This panel closes a robotic mower's tail between the rear tyres and carries both fenders. Datum: ground under the rear axle; y forward, z up.

- Tyres: inner faces at x = ±211.5, reaching back to y = -122.5.
- Housing: screw faces at y = -89, for 3.9 mm screws at x = ±36 and ±158, z = 160. Two ribs support the deck at (±60, -54), z = 213.3.
- Fenders stand on a deck that rises outward at 8.8°, from z = 215.5 at x = ±75, and forward at 1°. Their 2.9 mm screws come from below at (±103, -79), (±148, -95) and (±148, -59).
- Badge, 120 x 34 x 2.4 mm, centred on z = 160; two caps, 1.5 mm thick, x = ±141 to ±196.5, z = 136 to 184. They hide the screws.
- Close the tail down to 70 mm above ground.
- Sun, hosing, knocks. 60,000 a year.

Seen from behind all day, the panel should show no screws. All four sit in wells at z = 160: the inner pair under the badge, the outer pair under the caps, which lie in recesses 13 mm deep. Badge and caps can be prised off for service.

The panel is 414 mm wide behind its 3 mm bevel. Its face stands at y = -112, 10.5 mm short of the tyres' reach, so that a wall meets the tyres first. A deck runs forward from it to y = 6, with the slope that the fenders need. The housing's ribs stand about 0.2 mm under its 3 mm wall, so a hand leaning on it does not bend it far.

The lower apron is 2.6 mm thick on its flats, 3 mm on the flanks of its waves, and corrugated at 27 mm pitch. The waves stiffen it against knocks, and it ends 70 mm above the ground. It runs out to x = ±200, since the panel's own lower edge comes down only toward its sides: an apron that stopped at x = ±157 would leave a wedge up to 11 mm high open on each side. Past x = ±200 there are only the panel's rounded corners, which rise from 72 to 79 mm above the ground over the last 7 mm.

ASA holds its colour in sunlight, unpainted. The mould draws backward with 1° of draft, and 5° on the side edges where its parting steps. A slide forms the upright fender holes.

CAD program (FreeCAD, mm):

```python
"""Rear panel."""

import math

import FreeCAD as App
import Part
from FreeCAD import Vector

SIDES = (1, -1)
WALL = 3  # outer skin
FILLET = 1.5
DRAFT = 1
SHUT_OFF = 5  # lean of an edge that a mould's parting steps along
CLEAR = 4.4
SMALL_CLEAR = 3.3
HEAD_ROOM = 9.5  # well for a screw's head and the driver
REAR_Y, REAR_DEPTH, DECK_Y, REAR_BEVEL = -112, 25, 6, 3
DECK_SKIRT_Z = 212  # lower edge of the deck's skirts, which rises behind the tyres
REAR_FRAME = [(75, 100, 60), (207, 70, 7), (207, 236, 7), (75, 215.5, 60)]  # right half: x, z, radius
RECESS_MOUTH = [(110, 136, 14), (230, 99, 8), (230, 210, 8), (110, 182, 14)]
RECESS_FLOOR = [(136, 133, 8), (230, 108, 8), (230, 194, 8), (136, 180, 8)]
RECESS_DEPTH, RECESS_END = 13, 197
RECESS_CAP = [(141, 143, 7), (166, 136, 20), (196.5, 136, 1), (196.5, 184, 1), (166, 184, 20), (141, 177, 7)]
BADGE, BADGE_Z, BADGE_DEPTH, BADGE_BEVEL = (120, 34, 12), 160, 5, 8
RIB_PITCH, RIB_GAP, RIBS_X, GROUND_CLEARANCE = 27, 10.5, 200, 70  # the apron runs out to the panel's rounded corners
REAR_SCREWS = [(s * x, BADGE_Z) for s in SIDES for x in (158, 36)]  # under caps and badge
REAR_SEAT_Y = -92
FENDER_X = 146  # each fender is drawn on the sloping deck, from this place on its rear edge
FENDER_SCREWS = [(-44, 30), (2, 14), (2, 50)]
UPRIGHT = App.Placement()
ALONG_Y = App.Placement(Vector(0, 0, 0), App.Rotation(Vector(1, 0, 0), 90))  # sketches in x, z; its heights are -y


def slope(degrees):
    return math.tan(math.radians(degrees))


def oblong(w, h, r, x=0, y=0):
    return [(x - w / 2, y - h / 2, r), (x + w / 2, y - h / 2, r), (x + w / 2, y + h / 2, r), (x - w / 2, y + h / 2, r)]


def span(xs, ys, r=1):
    return oblong(abs(xs[1] - xs[0]), abs(ys[1] - ys[0]), r, sum(xs) / 2, sum(ys) / 2)


def flipped(corners):
    return [(-c[0], *c[1:]) for c in corners[::-1]]


def both(half):
    """A symmetric outline from its right half."""
    return [*half, *flipped(half)]


def outline(corners, inset=0, z=0):
    """A counter-clockwise polygon of (x, y, radius) at height z, moved inward by inset."""
    points, arcs = [Vector(c[0], c[1], z) for c in corners], []
    for k, p in enumerate(points):
        a = (p - points[k - 1]).normalize()
        b = (points[(k + 1) % len(points)] - p).normalize()
        turn = math.atan2(a.cross(b).z, a.dot(b))
        left = Vector(-a.y - b.y, a.x + b.x, 0) * (1 / (1 + a.dot(b)))
        tip = p + left * inset
        r = max(corners[k][2] - math.copysign(1, turn) * inset, 0.3) if corners[k][2] else 0
        run = r * math.tan(abs(turn) / 2)
        middle = tip + left.normalize() * math.copysign(r / math.cos(turn / 2) - r, turn)
        arcs.append((tip - a * run, middle, tip + b * run))
    edges = []
    for k, arc in enumerate(arcs):
        if corners[k][2]:
            edges.append(Part.Arc(*arc).toShape())
        edges.append(Part.LineSegment(arc[2], arcs[(k + 1) % len(arcs)][0]).toShape())
    return Part.Wire(edges)


def ruled(wires, at=UPRIGHT):
    return Part.makeLoft(wires, True, True).transformed(at.toMatrix())


def drafted(corners, z0, z1, inset=0, draft=DRAFT, at=UPRIGHT):
    """A block on that outline at z0, which narrows toward z1 (a negative draft widens)."""
    if not draft:
        block = Part.Face(outline(corners, inset, z0)).extrude(Vector(0, 0, z1 - z0))
        return block.transformed(at.toMatrix())
    return ruled([outline(corners, inset, z0), outline(corners, inset + abs(z1 - z0) * slope(draft), z1)], at)


def plate(corners, z0, z1, inset=0, at=UPRIGHT):
    return drafted(corners, z0, z1, inset, 0, at)


def pin(xy, z0, z1, d, draft=0, at=UPRIGHT):
    """A round pin of diameter d at z0, which narrows toward z1 (a negative draft widens)."""
    base, way = Vector(xy[0], xy[1], z0), Vector(0, 0, math.copysign(1, z1 - z0))
    high = abs(z1 - z0)
    if draft:
        shape = Part.makeCone(d / 2, d / 2 - high * slope(draft), high, base, way)
    else:
        shape = Part.makeCylinder(d / 2, high, base, way)
    return shape.transformed(at.toMatrix())


def boss(xy, tip, root, d, at=UPRIGHT):
    return pin(xy, tip, root, d, -0.7, at)


def roots(room):
    """The closed edges where the bosses that are cut out of a room meet its walls."""
    return [e for e in room.Edges if len(e.Vertexes) == 1 and e.CenterOfMass.y < REAR_SEAT_Y]


def rounded(solid, radius):
    """That block with the edges of its far end along y rounded."""
    end = max(solid.Faces, key=lambda f: f.CenterOfMass.y)
    return solid.makeFillet(radius, end.Edges)


DECK_SLOPE = math.degrees(math.atan2(REAR_FRAME[2][1] - REAR_FRAME[3][1], REAR_FRAME[2][0] - REAR_FRAME[3][0]))


def deck(side):
    """The sloping deck of the rear panel, where a fender stands."""
    lean = math.radians(DECK_SLOPE)
    origin = Vector(side * FENDER_X, REAR_Y + REAR_BEVEL, REAR_FRAME[3][1] + (FENDER_X - REAR_FRAME[3][0]) * slope(DECK_SLOPE))
    x_dir = Vector(math.cos(lean), 0, side * math.sin(lean))
    z_dir = Vector(-side * math.sin(lean), -slope(DRAFT), math.cos(lean)).normalize()
    return App.Placement(origin, App.Rotation(x_dir, z_dir.cross(x_dir), z_dir, "ZXY"))


def deck_holes():
    """Upright holes for the fender screws, which a slide forms."""
    spots = [deck(s).multVec(Vector(s * u, v, -WALL / 2)) for s in SIDES for u, v in FENDER_SCREWS]
    return [pin((p.x, p.y), p.z - 4, 300, SMALL_CLEAR + 0.4) for p in spots]


def sided(corners, side):
    return corners if side > 0 else flipped(corners)


def leaning(points):
    """A block on that polygon at the apron's lower edge, which leans back with the apron."""
    corners = [Vector(x, y + REAR_Y + 16, GROUND_CLEARANCE) for x, y in points]
    return Part.Face(Part.makePolygon(corners + corners[:1])).extrude(Vector(0, -13, 34))


def rear_blank():
    face, frame = -REAR_Y, both(REAR_FRAME)
    length = face - REAR_BEVEL + DECK_Y
    badge = oblong(*BADGE, 0, BADGE_Z)
    gaps = [(k + 0.5) * RIB_PITCH for k in range(-7, 7)]

    def recess(s, t, floor):
        return ruled([outline(sided(RECESS_MOUTH, s), -t - 0.3, face + 0.3),
                      outline(sided(RECESS_FLOOR, s), -t, face - RECESS_DEPTH - floor)], ALONG_Y)

    def dish(t, floor):
        return ruled([outline(badge, -BADGE_BEVEL - 0.5 - t, face + 0.3),
                      outline(badge, -0.8 - t, face - BADGE_DEPTH - floor)], ALONG_Y)

    def wave(back):
        points = [(-RIBS_X, back)]
        for x in gaps:
            for dx, deep in ((-1, 0), (-1, 1), (1, 1), (1, 0)):
                points.append((x + dx * (RIB_GAP / 2 + (back > 0) * 2.4 - deep * 1.2), back + deep * 5))
        return points + [(RIBS_X, back)]

    apron = leaning(wave(0) + wave(2.8)[::-1])
    apron = apron.cut(drafted(frame, face, 60, 1.5, -DRAFT, ALONG_Y))

    room = drafted(frame, face - WALL, -DECK_Y - 5, WALL, -DRAFT, ALONG_Y)
    room = room.cut([recess(s, 3, 4) for s in SIDES])
    room = room.cut(dish(3.6, 4))
    front = min(room.Faces, key=lambda f: f.CenterOfMass.y)
    room = room.makeFillet(FILLET, front.Edges)
    room = room.cut([boss(p, -REAR_SEAT_Y - WALL, face, HEAD_ROOM + 4, ALONG_Y) for p in REAR_SCREWS])
    room = room.makeFillet(FILLET, roots(room))

    panel = ruled([outline(frame, REAR_BEVEL, face), outline(frame, 0, face - REAR_BEVEL), outline(frame, -length * slope(DRAFT), -DECK_Y)], ALONG_Y)
    panel = panel.cut(room)
    panel = panel.cut([drafted(span(xs, (40, DECK_SKIRT_Z), 0), face - REAR_DEPTH, -DECK_Y - 10, 0, -lean, ALONG_Y)
                       for xs, lean in (((-230, 230), DRAFT), ((-230, -190), SHUT_OFF), ((190, 230), SHUT_OFF))])
    panel = panel.fuse(apron)
    panel = panel.cut(leaning([*wave(2.8), (RIBS_X + 4, 40), (-RIBS_X - 4, 40)]))  # it ends below the recesses' walls
    panel = panel.removeSplitter()
    panel = panel.cut([rounded(recess(s, 0, 0), FILLET) for s in SIDES])
    panel = panel.cut([drafted(sided([(RECESS_END, 108, 1), (230, 98, 1), (230, 211, 1), (RECESS_END, 203.5, 1)], s),
                               face + 1, face - 30, RECESS_DEPTH * slope(SHUT_OFF), -SHUT_OFF, ALONG_Y) for s in SIDES])
    panel = panel.cut(dish(0, 0))
    panel = panel.cut(plate(badge, face, face - BADGE_DEPTH - 1.5, -0.5, ALONG_Y))
    panel = panel.cut([plate(sided([(x + 9 * (x > 190), z, r) for x, z, r in RECESS_CAP], s),
                             face - RECESS_DEPTH + 0.2, face - RECESS_DEPTH - 1.6, -0.3, ALONG_Y) for s in SIDES])
    panel = panel.cut([boss(p, -REAR_SEAT_Y, face - 2, HEAD_ROOM - 0.5, ALONG_Y) for p in REAR_SCREWS])
    panel = panel.cut([pin(p, -REAR_SEAT_Y + 1, -REAR_SEAT_Y - 4, CLEAR, at=ALONG_Y) for p in REAR_SCREWS])
    return panel


panel = rear_blank().cut(deck_holes())

result = panel.removeSplitter()
Part.show(result)
```
